We need the member that ties a table's two end frames together, low down, and carries the middle of a shelf. The end frames have rails of 63.5 mm square tube, and their facing sides are 846.1 mm apart. At each end a 9.53 mm flange plate, 127 wide and 63.5 high, goes between this part and the rail; it is welded to this part.

The shelf lies flat on the rails and on this part. It is 3.42 mm sheet with M5 tapped holes on the centreline, 203.2 mm either side of the middle. Its screws must not show from above, so they come from below: M5 x 6 with heads 9.5 mm across. The shelf may carry 500 N, all at the middle. One per table, 400 a year.

I use the rails' own section, 63.5 square with a 3.18 wall, in S235. Its top then lies level with theirs and the shelf rests flat on all three. The sawn length is 846.1 less two flanges, 827.1.

With 500 N at the middle the moment is about 106 Nm, or some 7 MPa. Strength does not settle the section; the common height and the flanges do.

For the shelf screws I drill two places, 203.2 either side of the middle. The upper wall gets a 6.5 hole for the M5 thread, and the lower wall a 13 hole that lets the head and the key through. The screw clamps only the upper wall, so it can be short and the tube is not squeezed. The same holes vent the tube once its ends are welded shut. It is powder-coated after welding.

CAD program (OpenSCAD, mm):

```openscad
// Stretcher.

$fn = 96;

PLATE = 9.53;
TUBE = 63.5;  // 2-1/2 in square tube
WALL = 3.18;
TUBE_R = 4.8;
SIDES = [-1, 1];
LENGTH = 1219.2;
PITCH = 50.8;
CELL_X = 6 * PITCH;
MOUNT_L = CELL_X - 1.5 * PLATE;
MOUNT_X = LENGTH / 2 - PLATE - MOUNT_L / 2;
LEG_X = MOUNT_X;
STRETCHER_L = 2 * (LEG_X - PLATE) - TUBE;
SHELF_HOLE_X = 203.2;
SHELF_CLEAR = 6.5;  // screws from inside the tubes end below the shelf's face
KEY_HOLE = 13;
eps = 0.01;

module rounded_square(size, r) {
    offset(r = r)
        square(size - 2 * r, center = true);
}

// Screw hole through the +x wall, with a key hole through the -x wall.
module shelf_hole() {
    translate([-TUBE / 2 - eps, 0, 0])
        rotate([0, 90, 0]) {
            cylinder(h = TUBE + 2 * eps, d = SHELF_CLEAR);
            cylinder(h = 2 * WALL + eps, d = KEY_HOLE);
        }
}

// Along z from its middle; the shelf is bolted to the +x wall.
module make_tube(length, shelf_holes) {
    difference() {
        linear_extrude(height = length, center = true)
            difference() {
                rounded_square(TUBE, TUBE_R);
                rounded_square(TUBE - 2 * WALL, TUBE_R - WALL);
            }
        for (z = shelf_holes)
            translate([0, 0, z])
                shelf_hole();
    }
}

make_tube(STRETCHER_L, [for (s = SIDES) s * SHELF_HOLE_X]);
```
